Two of these rings seal the ball of a water valve, one on each side, so 400,000 are needed a year. Sizes in mm, measured along the pipe from the ball's centre.

- Ball: 37.5 diameter, polished, turning 90° against the ring.
- Pocket: 31 bore, starting at 11.5. The floor stands at 15.6 on a 30 diameter and falls away by 8° towards a 25 throat.
- The 24 passage stays clear.
- Tolerances, the ring's own ±0.05 included, can leave ball and floor 0.13 too near or too far apart for each ring. Contact must remain, without shims.
- It must seal at 0.2 bar by its own pressure on the ball, and carry 1.3 kN at 25 bar.
- It must stay in the pocket while the valve is put together.
- Low friction; water to 90 °C.

PTFE gives the low friction and stands the heat, but a solid ring of it would be too stiff to absorb 0.13 mm either way. The dished floor allows a spring instead. The ring's flat back stands on its outer edge, a heel 30 mm across, and the lip inside it is free to bend.

The sealing face is a cone leaning 39° from the plane across the pipe. It is cut so that the ball pushes the lip back 0.3 mm, which leaves at least 0.17 mm at the loose end of the tolerances. The lip is 1.5 mm thick at the 24 mm bore. Under full pressure the back lands on the floor, which then carries the load.

Only a 0.4 mm rim at the front touches the pocket's wall. At 31.08 mm it is a light press fit, and behind it the outside tapers to the heel, which has room to spread.

The ring is turned from sintered tube and parted in one chucking, since its thickness sets the preload.

CAD program (CadQuery, mm):

```python
"""Seat. A disc spring of PTFE: it stands on its heel, and its back lands on the pocket's floor at full pressure."""

from math import cos, radians, tan
import cadquery as cq

BALL_D, BORE = 37.5, 24  # shut or open, the rims of the bore lie clear of the bands that seal
POCKET_D = 31
SEAT_FRONT, SEAT_BACK = 12, 15.6
SEAT_D, SEAT_RIM, SEAT_HEEL_D = POCKET_D + 0.08, 0.4, 30  # the rim is a light press, the heel has room to spread
SEAT_FACE_D, SEAT_CONE = 27, 39
SEAT_SQUEEZE = 0.3  # a seat is drawn free; the ball bends its lip back so far along the pipe, with about 200 N


def slope(angle):
    return tan(radians(angle))


def seat_face(d):
    """Where the conical face of a free seat lies at the diameter d."""
    return BALL_D / 2 / cos(radians(SEAT_CONE)) - d / 2 * slope(SEAT_CONE) - SEAT_SQUEEZE


seat = (
    cq.Workplane("XY")
    .polyline([
        (seat_face(BORE), BORE / 2),
        (SEAT_BACK, BORE / 2),
        (SEAT_BACK, SEAT_HEEL_D / 2),
        (SEAT_FRONT + SEAT_RIM, SEAT_D / 2),
        (SEAT_FRONT, SEAT_D / 2),
        (SEAT_FRONT, SEAT_HEEL_D / 2),
        (seat_face(SEAT_FACE_D), SEAT_FACE_D / 2),
    ])
    .close()
    .revolve(360, (0, 0, 0), (1, 0, 0))
)

result = seat
```
